Mist rises through this part from the tank to a hub with four outlets. Its foot stands on a ledge in a socket 75.4 mm wide and 33 mm deep, where an O-ring 74.6 mm inside grips it; users pull it out and push it back often. The hub's shoulder, 75 mm across, sits 491 mm above that ledge, with a spigot 70.4 mm in diameter and 20 mm long pointing down. Someone may push sideways with 20 N at the outlets, 556 mm above the ledge. Inside it is always wet with disinfectant. One goes on each of 200 robots a year.

Metric PVC pipe of 75 x 2.5 mm already has the right outside, resists the liquid and can be cemented to the hub. So I only cut it to 491 mm and finish both ends on the lathe.

The raw bore is the problem: it can be anywhere from 69 to 70.3 mm, too small for the hub's spigot. The top is bored to 70.5 mm, 21 mm deep. That gives an even cement gap, and the hub seats on its shoulder before the spigot bottoms. The wall left there is 2.25 mm.

A 1.2 mm chamfer at the foot brings the edge down to 72.6 mm, below the O-ring's inside, so it spreads the ring instead of cutting it.

The push bends the pipe where it leaves the socket with 20 x 0.523 = 10.5 N m, only about 1 MPa.

CAD program (CadQuery, mm):

```python
"""Mist pipe."""

import cadquery as cq

ATOM_TOP = 780
COVER_SHEET = 4
RECESS_Z = ATOM_TOP - COVER_SHEET
FILL_Z = RECESS_Z - 5
PIPE_D, PIPE_WALL, PIPE_TOP = 75, 2.5, 1270
COLLAR_SEAT = 8
PIPE_LOW, PIPE_LEAD = FILL_Z + COLLAR_SEAT, 1.2
PIPE_SOCKET = (70.5, 21)  # bored for the hub, as the raw bore is anywhere from 69 to 70.3


bore, length, (socket, deep) = PIPE_D - 2 * PIPE_WALL, PIPE_TOP - PIPE_LOW, PIPE_SOCKET
pipe = (
    cq.Workplane("XY")
    .circle(PIPE_D / 2)
    .extrude(length)
    .faces("<Z")
    .edges()
    .chamfer(PIPE_LEAD)
    .faces(">Z")
    .workplane()
    .cboreHole(bore, socket, deep)
)

result = pipe
```
